Design the moving tool plate of an 80 × 80 mm pneumatic slide; 600 are built a year. With (u, v) measured from the centre line, it is carried by 12 mm guide rods at (−25.5, 22.5) and (25.5, −22.5) and pushed by a 10 mm rod at (0, 0), all drawn up by M6 cap screws from the tool side. Four 6 mm air tubes at (±8.5, ±29) are held by M12 × 1 retainers, 13.4 mm long with 9 mm hexagon heads. Tools use M6 threads at (±35, ±35), M5 at (±20, ±11), 4 mm dowels at (±21, 0) and 6 mm dowels at (−8.7, 10.3) and (8.7, −10.3); M8 screws at (±34, 0) have their heads behind the plate. The body stops 1.5 mm behind, with screw heads 2.75 mm high at (−21, 8.6) and (21, −8.6). Loads are 1.2 kN along the stroke as a full load stops, 17 N·m bending and 30 N·m torsion.

Parallel rods matter most here. Both guide sockets are therefore bored in one holding, H7, 4 mm deep and placed within 0.02 mm. The centre socket is 10.5 mm for a 10 mm rod, so the drive rod settles on its own line.

I mill the plate from 6061, 15.5 mm thick, and hard anodise it with the guide sockets, dowel holes and threads plugged: a 0.05 mm coat would close a plain hole by about 0.05 mm and a thread by about 0.1 mm at its pitch diameter, and H7 allows a socket only 0.018 mm. The plate's 15.5 mm takes the 13.4 mm retainers, sunk 0.1 mm, over a 2 mm floor. Round each hexagon a recess of 14.5 × 3.1 mm admits a socket wrench. The M6 heads sink into counterbores 6.5 mm deep, which leaves 5 mm of plate between head and rod.

Notches 14 mm wide and 10 mm deep at the rear give the M8 heads room and leave 5.5 mm to clamp. Two shallow pockets, 10.5 mm wide and 2.75 mm deep, clear the body's screw heads, which would otherwise reach 1.25 mm into the plate.

The model, in CadQuery:

```python
"""Face plate."""

import math
import cadquery as cq

SIDE = 80
HALF = SIDE / 2
PLATE_T = 15.5
EDGE = 0.4  # broken edges of the plates
LEAD = 0.4  # lead-in of holes and shaft ends
PORT_LEAD = 0.2  # lead-in of an air port, which keeps its sealing face
PITCH = {3: 0.5, 4: 0.7, 5: 0.8, 6: 1, 8: 1.25, 12: 1}  # ISO metric coarse; M12 is fine


def core(thread):
    """The tap drill of a thread."""
    return math.ceil(round((thread - PITCH[thread]) * 10, 3)) / 10


def four(u, v):
    return [(-u, v), (u, v), (u, -v), (-u, -v)]


def opposite(u, v):
    return [(u, v), (-u, -v)]


CORNER_M, CORNERS = 6, four(35, 35)
MOUNTS = opposite(34, 0)
SCREWS = four(20, 11)
SCREW_CLEAR = 6.6
COUNTERBORE_D = 11
FACE_COUNTERBORE = 6.5
DOWEL_D, DOWELS = 4, opposite(21, 0)
LOCATOR_D, LOCATOR_DEPTH, LOCATOR_R, LOCATOR_ANGLE = 6, 9, 13.5, 130  # H7, for the user's dowels
LOCATORS = opposite(LOCATOR_R * math.cos(math.radians(LOCATOR_ANGLE)), LOCATOR_R * math.sin(math.radians(LOCATOR_ANGLE)))
TOOL_M, TOOL_THREAD, TOOL_DRILL = 5, 9, 10.5  # the gripper's screws in the tool face
NOTCH_W, NOTCH_DEPTH, NOTCH_HOLE = 14, 10, 9  # room for M8 heads behind the face plate
TUBE_V = 29
TUBES = four(8.5, TUBE_V)  # the four tool passages
SOCKET_DEPTH = 4  # the three rods stand so deep in the face plate
ROD_SOCKET_D = 10.5  # the piston rod finds its own place before it is tightened
GUIDE_U, GUIDE_V = 25.5, 22.5
GUIDES = opposite(-GUIDE_U, GUIDE_V)  # the two guide rods
GUIDE_D = 12
GUIDE_CLEAR = 6.4
BUTTON_H = 2.75
BUSH_SCREW_R, BUSH_SCREW_ANGLE = 14.6, 18  # from the rod, and from upright
BUSH_SCREWS = opposite(BUSH_SCREW_R * math.sin(math.radians(BUSH_SCREW_ANGLE)) - GUIDE_U, GUIDE_V - BUSH_SCREW_R * math.cos(math.radians(BUSH_SCREW_ANGLE)))
BUTTON_ROOM_D = 10.5  # over each head, in the face plate
NUT_M = 12
NUT_SUNK = 0.1
TUBE_CLEAR, RETAINER_FLOOR = 6.6, 2
RETAINER_L = PLATE_T - RETAINER_FLOOR - NUT_SUNK
RETAINER_THREAD = 10
RETAINER_HEX_H = 3
WRENCH_ROOM_D, WRENCH_ROOM_DEPTH = 14.5, RETAINER_HEX_H + NUT_SUNK  # round that head, for a socket wrench
REAR = (0, -1, 0)
FRONT = (0, 1, 0)


def across(places, y):
    """Places of the section, as points in the plane at y."""
    return [(u, y, v) for u, v in places]


def hole(*steps, lead=LEAD, point=False):
    """A hole down from z = 0 in steps of (diameter, depth), with a lead-in, and a flat floor or a drill's point."""
    outline, top = [(0, 0), (steps[0][0] / 2 + lead, 0)] if lead else [(0, 0)], -lead
    for d, depth in steps:
        outline += [(d / 2, top), (d / 2, -depth)]
        top = -depth
    outline.append((0, top - point * steps[-1][0] / 2 / math.tan(math.radians(59))))
    return cq.Workplane("XZ").polyline(outline).close().revolve(360, (0, 0, 0), (0, 1, 0))


def tapped(thread, length, depth, lead=LEAD):
    """A thread of that length in a drilled hole of that depth."""
    return hole((thread, length), (core(thread), depth), lead=lead, point=True)


def nut_seat(length, depth):
    """The thread of a tube retainer, and the flat floor that its nose stops on."""
    return hole((NUT_M, length), (core(NUT_M), depth), lead=PORT_LEAD)


def cut(body, cutter, face, points):
    """The body with the cutter sunk into a face at each point; face is the direction out of it."""
    for point in points:
        plane = cq.Plane(origin=point, xDir=(1, 0, 0), normal=face)
        body = body.cut(cq.Workplane(obj=cutter.val().moved(plane.location)))
    return body


plate = (
    cq.Workplane("XY")
    .box(SIDE, PLATE_T, SIDE, centered=(True, False, True))
    .edges()
    .chamfer(EDGE)
)

# back: notches for M8 screw heads, sockets of the rods, room for the bush screws
notches = (
    cq.Workplane("XZ")
    .pushPoints(opposite(HALF, 0))
    .slot2D(2 * (HALF - MOUNTS[0][0]) + NOTCH_W, NOTCH_W)
    .extrude(-NOTCH_DEPTH)
)
plate = plate.cut(notches)
plate = cut(plate, hole((NOTCH_HOLE, PLATE_T), lead=0), REAR, across(MOUNTS, 0))
plate = cut(plate, hole((GUIDE_D, SOCKET_DEPTH)), REAR, across(GUIDES, 0))
plate = cut(plate, hole((ROD_SOCKET_D, SOCKET_DEPTH)), REAR, [(0, 0, 0)])
plate = cut(plate, hole((BUTTON_ROOM_D, BUTTON_H), lead=0), REAR, across(BUSH_SCREWS, 0))

# tool face: the rods' screws, the tubes' seats, the tool's threads and dowel holes
for places, clear in ((GUIDES, GUIDE_CLEAR), ([(0, 0)], SCREW_CLEAR)):
    screw_hole = hole((COUNTERBORE_D, FACE_COUNTERBORE), (clear, PLATE_T - SOCKET_DEPTH), lead=PORT_LEAD)
    plate = cut(plate, screw_hole, FRONT, across(places, PLATE_T))
tube_hole = hole((WRENCH_ROOM_D, WRENCH_ROOM_DEPTH), (TUBE_CLEAR, PLATE_T), lead=PORT_LEAD)
plate = cut(plate, tube_hole, FRONT, across(TUBES, PLATE_T))
seat = nut_seat(RETAINER_THREAD - WRENCH_ROOM_DEPTH, RETAINER_L - RETAINER_HEX_H)
plate = cut(plate, seat, FRONT, across(TUBES, PLATE_T - WRENCH_ROOM_DEPTH))
plate = (
    plate.edges("%CIRCLE")
    .filter(lambda e: abs(2 * e.radius() - TUBE_CLEAR) < 1e-4 and abs(e.Center().y) < 1e-4)
    .chamfer(PORT_LEAD)
)
plate = cut(plate, hole((CORNER_M, PLATE_T)), FRONT, across(CORNERS, PLATE_T))
plate = cut(plate, tapped(TOOL_M, TOOL_THREAD, TOOL_DRILL), FRONT, across(SCREWS, PLATE_T))
for places, d in ((DOWELS, DOWEL_D), (LOCATORS, LOCATOR_D)):
    plate = cut(plate, hole((d, LOCATOR_DEPTH), lead=PORT_LEAD, point=True), FRONT, across(places, PLATE_T))

result = plate
```
